The shaft joins motor and gears in a robot's shoulder and ankle drives. Zero is the rear face of the front bearing; plus points to the gears.

1. Two bearings, 12 x 21 x 5: the front one at 0 to +5, the rear one at -8 to -13, pushed forward by a 40 N spring.
2. Magnet ring, 43 mm bore, 50 mm outside, 12 mm long, from -0.8 to -12.8. The housing leaves the space from 0 to -12.8 free round it, with 1 mm of air beyond each end.
3. Sun gear, 11.5 mm bore and 6 mm wide, from +6.5 to +12.5.
4. Encoder ring, 11 mm bore, which must stop at -13.3 and is seated as far as -16.4.
5. An 8 mm tube with cables passes through the middle and turns at another speed.

Peak torque is 2.4 N m at up to 3,300 rpm, with quick reversals, so inertia counts. Make 300 a year.

Everything on this shaft must run true, so it is one turned piece of 42CrMo4, 28.9 mm long. A 9 mm bore leaves the cable tube 0.5 mm all round.

The magnets sit far out, at 43 mm, and a solid body there would be heavy to reverse. I turn a cup instead: a 1.5 mm rim on a 2.5 mm web. The magnet ring is bonded to the rim over 6.3 mm, up to the rim's lead-in, and stops against a 0.8 mm collar. At peak torque the bond carries 112 N on 851 mm², only 0.13 MPa.

The bearing journals are 12.01 mm, for a light grip, and the hub between them gives each inner ring its shoulder. Behind the rear journal the shaft steps down to 10.97 mm, and that step stops the encoder ring.

The sun gear is bonded on an 11.45 mm nose with a flat 0.4 mm deep that drives it. The wall under the flat is still 0.85 mm.

The part in CadQuery (millimetres):

```python
"""Medium rotor shaft.

z = 0 is the drive's output face, and z points to the gears. The brief's zero, the rear face of the front bearing, lies at z = -36.5.
"""

import cadquery as cq

PLAY = 0.05  # comes off a spigot's diameter
BEARING_GRIP, BOND_GAP = 0.01, 0.03  # on a journal (k5); in a seat whose ring is bonded, clamped or slides
LEAD_IN = 0.4
NECK = 8
REAR = 13
SHIELD_FLANGE = 2
SHIELD_LAND = 3
OUTPUT_PLATE = 3.5
OUTPUT_SPIGOT = 1.5
CAGE = 1.2
CAGE_GAP = 0.3
ROW_GAP = 0.4
SUN_WIDTH = 6
SHAFT_FLAT = 0.4
CUP_RIM, CUP_WEB, CUP_COLLAR, CUP_LEDGE = 1.5, 2.5, 0.8, 1.5  # the magnet ring's seat
WAVE_SPRING_FITTED = 1
ENCODER_THICKNESS, ENCODER_GAP, ENCODER_ROOM, ENCODER_STEP, ENCODER_HEAD = 1.5, 0.5, 0.6, 0.5, 0.9
BOARD_SEAT_HEIGHT = 0.4  # of the driver board behind the shaft; its height helps to place the shaft's rear end

# Medium drive
LENGTH = 64
BEARING = (40, 56, 8)
FACES = (4.4, 4.7)
NOSE = 11.5
ROTOR_BEARING = (12, 21, 5)
ROTOR = (50, 43)
TUBE = 8

# Heights along the shaft
gear_top = -NECK - BEARING[2]
flange_back = gear_top + OUTPUT_SPIGOT
planet_top = flange_back - OUTPUT_PLATE - CAGE_GAP - CAGE
planet_bottom = planet_top - sum(FACES) - ROW_GAP
web_top = round(planet_bottom - CAGE - CAGE_GAP, 2)
web_bottom = web_top - ROTOR_BEARING[2] - 1
stack_top = web_bottom - CUP_COLLAR
end = REAR - LENGTH
spring_seat = end + 0.5
rear_bearing = spring_seat + WAVE_SPRING_FITTED
rear_shoulder = rear_bearing + ROTOR_BEARING[2]
cup_back = rear_shoulder + 0.5
pad_top = end - SHIELD_FLANGE - SHIELD_LAND
board_top = pad_top - BOARD_SEAT_HEIGHT
track_face = board_top + ENCODER_HEAD + ENCODER_GAP
tail_end = track_face + ENCODER_THICKNESS + ENCODER_ROOM
ring_seat, ring_stop = ROTOR_BEARING[0] - 2 * ENCODER_STEP, rear_bearing - 0.3
tip = web_top + SUN_WIDTH + 0.5

# Radii
bore, journal, nose, rim = TUBE / 2 + 0.5, (ROTOR_BEARING[0] + BEARING_GRIP) / 2, (NOSE - PLAY) / 2, (ROTOR[1] - PLAY) / 2
collar, shoulder, tail = ROTOR[1] / 2 + CUP_LEDGE, ROTOR_BEARING[0] / 2 + 1.2, (ring_seat - BOND_GAP) / 2
cup_bore = ROTOR[1] / 2 - CUP_RIM

# Half section (r, z)
shaft = (
    cq.Workplane("XZ")
    .polyline([
        (bore, tip),
        (nose - 0.3, tip),
        (nose, tip - 0.3),
        (nose, web_top + 0.5),
        (journal, web_top + 0.5),
        (journal, web_bottom),
        (collar, web_bottom),
        (collar, stack_top),
        (rim, stack_top),
        (rim, cup_back + LEAD_IN),
        (rim - LEAD_IN, cup_back),
        (shoulder, cup_back),
        (shoulder, rear_shoulder),
        (journal, rear_shoulder),
        (journal, ring_stop),
        (tail, ring_stop),
        (tail, tail_end + 0.3),
        (tail - 0.3, tail_end),
        (bore, tail_end),
    ])
    .close()
    .revolve(360, (0, 0, 0), (0, 1, 0))
)

cup_floor = cup_back + CUP_WEB
cup_hollow = (
    cq.Workplane("XY", origin=(0, 0, cup_floor))
    .circle(cup_bore)
    .circle(shoulder)
    .extrude(web_bottom - cup_floor)
)

# drives the sun
shaft_flat = (
    cq.Workplane("XY", origin=(NOSE / 2 - SHAFT_FLAT, 0, web_top + 0.5))
    .box(NOSE, 2 * NOSE, SUN_WIDTH, centered=(False, True, False))
)

result = shaft.cut(cup_hollow).cut(shaft_flat)
```
